An air-driven arm's column tilts on a level Ø16 axle above a turning drum. You design one of the two lugs that hold the axle, the one that also carries its retainer.

Datum is the axle's axis. The drum's lid, 10 mm mild steel, has its top 52 mm below it and may be cut through. It keeps that thickness for 60 mm fore and aft. The facing lug's inner face is 96 mm from yours, and both bores must line up in the finished drum.

On your outer face a small plate locks the axle. Its two M5 screws sit 12 mm below the axis, 11 mm to either side.

Worst load on your lug is 2.4 kN down, with 0.8 kN fore and aft. Dust and damp. One a year.

The load is modest, so the lug's shape follows from alignment and threads. I laser-cut it from 6 mm S235, which welds to the lid. On a 16 mm bore, 2.4 kN gives 25 MPa of bearing pressure.

The foot is 104 mm long, inside the lid's thick area, and gives a long weld against the fore-and-aft load. From there the sides run up as tangents to a 20 mm radius round the axle, leaving 12 mm of steel over the bore. A tab 30 mm wide and 8 mm deep drops into a slot in the lid and places the lug before welding. It ends 2 mm short of the lid's underside.

Six millimetres also gives the two M5 threads more than seven turns, so no nuts are needed behind. About 6 mm of steel remains between each thread and the bore. Welding would pull the bore off line, so it is reamed afterwards, through both lugs at once.

CAD program (CadQuery, mm):

```python
"""Keeper lug."""

import math
import cadquery as cq

PLATE = 6
DRUM_TOP = 189
LID_T = 10
LEAN_Z = 241
LUG_BASE, LUG_R, LUG_TAB = 104, 20, 30
AXLE_D = 16
KEEPER = (36, 14)
KEEPER_EDGE = 5
KEEPER_SCREWS = 22
KEEPER_THREAD = 5


def polar(radius, angle):
    return radius * math.cos(math.radians(angle)), radius * math.sin(math.radians(angle))


def tangent(point, radius, side):
    """Where a line from point touches a circle about the origin."""
    return polar(radius, math.degrees(math.atan2(point[1], point[0]) + side * math.acos(radius / math.hypot(*point))))


KEEPER_HOLES = [(side * KEEPER_SCREWS / 2, KEEPER_EDGE + KEEPER[1] / 2) for side in (1, -1)]  # from an axle's middle


def lug_outline(base, height, radius, tab, tab_depth):
    """A lug with its pin at the origin, and a tab under its foot."""
    left, right = (-base / 2, -height), (base / 2, -height)
    return (
        cq.Workplane("XY")
        .polyline([
            tangent(left, radius, -1),
            left,
            (-tab / 2, -height),
            (-tab / 2, -height - tab_depth),
            (tab / 2, -height - tab_depth),
            (tab / 2, -height),
            right,
            tangent(right, radius, 1),
        ])
        .threePointArc((0, radius), tangent(left, radius, -1))
        .close()
    )


def column_lug_outline():
    return lug_outline(LUG_BASE, LEAN_Z - DRUM_TOP, LUG_R, LUG_TAB, LID_T - 2)


result = (
    column_lug_outline()
    .extrude(PLATE)
    .faces(">Z")
    .workplane(origin=(0, 0, PLATE))
    .hole(AXLE_D)
    .pushPoints([(x, -y) for x, y in KEEPER_HOLES])
    .hole(KEEPER_THREAD)
)
```
